Design the tube that carries a 5 mm bundle of motor leads through the wrist pivot of a welding robot. The reducer there has a hollow input that turns at up to 5,500 rpm, and the leads must not touch it.

Datum is the joint face between wrist and reducer.

Into the wrist: a recess of 24 mm diameter, 1.5 mm deep, then a 16 mm bore. The leads' onward passage opens off that bore from 11 mm, and must stay clear.

Into the reducer: the output has a 19 mm bore to 3 mm, the input a 19 mm bore from 4 to 46 mm. A sheet-steel guard with an 18.6 mm hole follows at 50 to 51.5 mm. On its outer face the leads lie in a coil, with free space to 62 mm.

The wrist swings through 240° against the guard. Annual quantity: 400.

The leads belong to the wrist, so the tube is fixed there, and the reducer's input and the guard turn round it. A 16 mm spigot centres it in the wrist. A collar of 23.8 x 1.5 mm drops into the recess and is shut in by the reducer's face, so it needs no screw or glue.

The outside is 18 mm. That leaves 0.5 mm to the fast input and 0.3 mm to the guard. With a 13 mm bore the wall is 2.5 mm, and a 5 mm bundle passes easily.

Inward it stops at 10 mm, 1 mm short of the leads' passage. Outward it ends at 53 mm, 1.5 mm proud of the guard, so that the leads can't reach the sheet's edge where they bend into the coil. That mouth has a 1.5 mm chamfer.

It is turned from acetal bar, which is kind to moving wires and can brush the shaft without harm.

The model, in CadQuery:

```python
"""J5 sleeve. Its inner end is at z = 0, the joint face between wrist and reducer at z = 10, and +z points into the reducer."""

import cadquery as cq

SLIP = 0.04
J5_SLEEVE_D = 16
J5_COLLAR = (24, 1.5)

J5_SLEEVE = [(13, 0), (J5_SLEEVE_D - SLIP, 0), (J5_SLEEVE_D - SLIP, 10 - J5_COLLAR[1]), (J5_COLLAR[0] - 0.2, 10 - J5_COLLAR[1]), (J5_COLLAR[0] - 0.2, 10),
             (18, 10), (18, 63), (13, 63)]  # its collar is shut in between wrist and reducer

result = (
    cq.Workplane("XZ")
    .polyline([(d / 2, z) for d, z in J5_SLEEVE])
    .close()
    .revolve(360, (0, 0, 0), (0, 1, 0))
    .faces("<Z").edges().chamfer(0.5)
    .faces(">Z").edges(cq.selectors.RadiusNthSelector(0)).chamfer(1.5)
    .faces(">Z").edges(cq.selectors.RadiusNthSelector(-1)).chamfer(0.5)
)
```
